A wheeled book cabinet has fixed, non-steering castors at its front corners. I need the piece that joins each castor to the cabinet's leg; two per cabinet, 400 a year, one design for left and right.

Datum is the inner corner of the hollow corner post, x toward the front, y toward the outside. The post is a quarter circle of 38 mm radius and ends level with the leg. Don't pass its outline by more than 1 mm in plan at the front and side, and keep y above 0, because a robot drives past there. Toward the rear you have 90 mm. The leg is steel tube, 25 mm square, over x = -25 to 0 and y = 9 to 34.

The castor has an M8 thread in its top and, 16 mm behind it, a 6 mm peg, 6 mm high, against twisting. Its wheel axle is 26 mm ahead of the thread and must come under the leg. The thread's centre is at y = 26. Load is 490 N; skidding sideways, 294 N acts 108 mm below the seat. The screw goes in from above with a 13 mm head.

The castor's screw must be reachable from above, so it cannot sit under the leg or the post. I put it at x = -40, 15 mm behind the leg's rear face, which leaves 8.5 mm beside its head. The axle then comes to x = -14, almost under the leg's middle, so the weight hardly bends the foot.

It is a flat plate of S235, 12 mm thick, laser cut and welded to the leg. It runs from x = -68 to 37 and from y = 1 to 37, and its front corner is rounded 33 mm, which follows the post's outline within 1 mm. Turned over, it fits the other side.

A sideways skid gives 294 × 0.108 = 32 Nm, which twists the 36 × 12 mm section at about 23 MPa.

The screw hole is a close 8.4 mm and the peg's 6.2 mm, so the wheel can stand only about 1° askew. Both are drilled after welding, so that heat cannot turn the two castors out of line.

The model, in build123d:

```python
"""Cabinet front foot. From a front post's inner corner; the fixed castor's screw stands behind the leg, where a key reaches it from the side on which the robot drives."""

import math
from build123d import *

CAB_R = 38
CAB_FOOT_T = 12
FIXED_AT = (-40, 26)
PEG_X = -16
PEG_D = 6
CUT = Mode.SUBTRACT
UP = (0, 0, 1)
REAR = (1, 0, 0)  # only a name for +x, which on this part points to the front
LEFT = (0, -1, 0)
FOOTED = (Align.CENTER, Align.CENTER, Align.MIN)


def at(point, z=UP, x=None):
    """A place whose z axis points that way."""
    return Plane(origin=point, z_dir=z, x_dir=x or (REAR if abs(z[0]) < 0.5 else LEFT)).location


def outline(*corners):
    """Adds a closed outline to the sketch; a corner is (x, y) or (x, y, radius)."""
    ends = []
    for before, corner, after in zip(corners[-1:] + corners[:-1], corners, corners[1:] + corners[:1]):
        p = Vector(corner[:2])
        if len(corner) == 2:
            ends.append((p, None, p))
            continue
        a, b = (Vector(before[:2]) - p).normalized(), (Vector(after[:2]) - p).normalized()
        half = math.acos(a.dot(b)) / 2
        run = corner[2] / math.tan(half)
        ends.append((p + a * run, p + (a + b).normalized() * (corner[2] / math.sin(half) - corner[2]), p + b * run))
    edges = []
    for (start, middle, end), following in zip(ends, ends[1:] + ends[:1]):
        if middle is not None:
            edges.append(Edge.make_three_point_arc(start, middle, end))
        if (following[0] - end).length > 1e-6:
            edges.append(Edge.make_line(end, following[0]))
    add(Face(Wire(edges)))


def rods(d, points, way, length, mode=Mode.ADD):
    with Locations(*[at(p, way) for p in points]):
        Cylinder(d / 2, length, align=FOOTED, mode=mode)


def holes(d, points, way, depth):
    rods(d, points, way, depth, CUT)


FIXED_SCREW_HOLE, PEG_HOLE = 8.4, PEG_D + 0.2  # ISO 273 fine for M8

x, y = FIXED_AT
end = x + PEG_X - 12
with BuildPart() as p:
    with BuildSketch():
        outline((end, 1, 5), (CAB_R - 1, 1, 2), (CAB_R - 1, CAB_R - 1, 33), (end, CAB_R - 1, 5))
    extrude(amount=CAB_FOOT_T)
    holes(FIXED_SCREW_HOLE, [(x, y, 0)], UP, CAB_FOOT_T)
    holes(PEG_HOLE, [(x + PEG_X, y, 0)], UP, CAB_FOOT_T)

result = p.part
```
